The pump of a pool robot is an open propeller above a flat roof. It needs a duct that guides the water and protects fingers. Heights are above that roof, distances from the propeller's axis.
- Propeller: 69 mm across, blades from about 40 to 52 mm up, 2,800 rpm.
- Flow: 20 m³/h, entering all round from the side and leaving upward.
- The outlet well of the dome above starts 93 mm up, with a 71.5 mm bore.
- A 40 mm metal neck stands 15 mm high on the axis and is cooled by the stream.
- The roof has holes for 3.5 mm screws at (±37, ±37). Plugs beside them leave a radius of 63 mm. To the front and rear the roof is flat for only 43 mm from the axis, then rounds off.
- A 12 mm test finger must not reach the blades from the side or from above.
- Chlorinated water, sun from above. Yearly need: 20,000.

Duct, inlet guard and outlet grille can be one ASA moulding, so there is nothing to leave off after a repair.

The bore leaves about 1.2 mm at the blade tips. Below, it flares into a bell so that water turning in from the side follows the wall. The top stops 0.3 mm under the dome's well.

The inlet is a cage of 28 bars, 2.4 mm thick at the foot. The gaps are about 8 mm at their inner edge, so a 12 mm finger stops there. They still leave some 66 cm², or 0.8 m/s. With 28 bars, each of the four screws falls midway between two of them. The stream passes the cooled neck on its way in. At the front and rear the foot ring overhangs the roof's rounded edge; the slit under it narrows to about 2 mm, which stops a finger too.

The grille has two rings and twelve spokes, 1.3 mm wide and 3 deep, round a 14 mm hub; no opening lets the finger through. The cage's bars stand in the mould's direction and the grille opens in it, so core and cavity meet between the bars and no slides are needed. Straight bars would drag on the core in all 36 openings of the grille. The core leaves downward, so bars and hub taper that way by 1° a side, the bars from 1.3 mm on top to 1.2 mm underneath.

The model, in build123d:

```python
"""Shroud. Bell mouth on a cage of bars that keeps fingers from the propeller, with the outlet grille of rings and spokes on top. The roof lies at z = 147."""

from build123d import *

WALL = 2.5
MID_CLEAR = 3.9
WELL_R = 36
WELL_Z = 240
BOX_Z1 = 147
IMPELLER_Z = 184
SHROUD_Z, SHROUD_BELL_R, SHROUD_FOOT = 177, 42, 37
CAGE_BARS, CAGE_BAR_T, CAGE_R = 28, 2.4, (47, 57)  # 66 cm2 of slots, about 8 wide at their inner edge
GRILLE_RINGS, GRILLE_SPOKES, GRILLE_HUB, GRILLE_BAR, GRILLE_T = (17, 27), 12, 14, 1.3, 3
DRAFT, SLOPE = 1, 0.01746  # of the grille's bars and hub: in degrees, and as a slope
CORNERS = [(1, 1), (-1, 1), (-1, -1), (1, -1)]


def bore(d, z0, z1):
    return turned([(0, z0), (d / 2, z0), (d / 2, z1), (0, z1)])


def turned(profile):
    with BuildPart() as part:
        with BuildSketch(Plane.XZ):
            with BuildLine():
                Polyline(*profile, close=True)
            make_face()
        revolve(axis=Axis.Z)
    return part.part


def pad(x0, x1, y0, y1, z0, z1, r=0, draft=0):
    """A rectangle at z0, drawn out to z1; it narrows by the draft on the way."""
    with BuildPart() as part:
        with BuildSketch(Plane.XY.offset(z0)):
            with Locations(((x0 + x1) / 2, (y0 + y1) / 2)):
                RectangleRounded(abs(x1 - x0), abs(y1 - y0), r) if r else Rectangle(abs(x1 - x0), abs(y1 - y0))
        extrude(amount=z1 - z0, taper=draft)
    return part.part


SHROUD_SCREWS = [(sx * SHROUD_FOOT, sy * SHROUD_FOOT) for sx, sy in CORNERS]


def shroud_profile(out=0):
    """The shroud's tube from the grille down to the bell's rim: its inner face, or so far outside it."""
    inner = [(WELL_R - 0.9, WELL_Z - 0.3), (WELL_R - 0.2, IMPELLER_Z + 1), (WELL_R + 1.5, SHROUD_Z + 4), (SHROUD_BELL_R, SHROUD_Z)]
    return [(r + out, z + 0.6 * out * (k > 1)) for k, (r, z) in enumerate(inner)]


top, rim, foot, (inside, outside) = WELL_Z - 0.3, shroud_profile(WALL)[-1], BOX_Z1 + WALL, CAGE_R
with BuildPart() as bar:
    add(turned([(inside, foot), (inside + 6, foot), (rim[0] + 4, rim[1] + 2), (WELL_R + 1, IMPELLER_Z + 6), (WELL_R + 1, IMPELLER_Z), (rim[0] - 1, rim[1]), rim]))
    add(pad(0, 2 * outside, -CAGE_BAR_T / 2, CAGE_BAR_T / 2, foot, IMPELLER_Z + 7, draft=0.6), mode=Mode.INTERSECT)
with BuildPart() as shroud:
    add(turned(shroud_profile() + shroud_profile(WALL)[::-1]))
    add(turned([(inside + 0.1, BOX_Z1), (outside, BOX_Z1), (outside - 0.1, foot), (inside, foot)]))
    with PolarLocations(0, CAGE_BARS):
        add(bar.part)
    low, lean, half = top - GRILLE_T, GRILLE_T * SLOPE, GRILLE_BAR / 2  # the grille narrows downward, the way that the core leaves
    for r in GRILLE_RINGS:
        add(turned([(r - half, top), (r + half, top), (r + half - lean, low), (r - half + lean, low)]))
    add(turned([(0, top), (GRILLE_HUB / 2, top), (GRILLE_HUB / 2 - lean, low), (0, low)]))
    with PolarLocations(0, GRILLE_SPOKES):
        add(pad(4, WELL_R, -half, half, top, low, draft=DRAFT))
    with Locations(*SHROUD_SCREWS):
        add(bore(MID_CLEAR, BOX_Z1 - 1, BOX_Z1 + 4), mode=Mode.SUBTRACT)

result = shroud.part
```
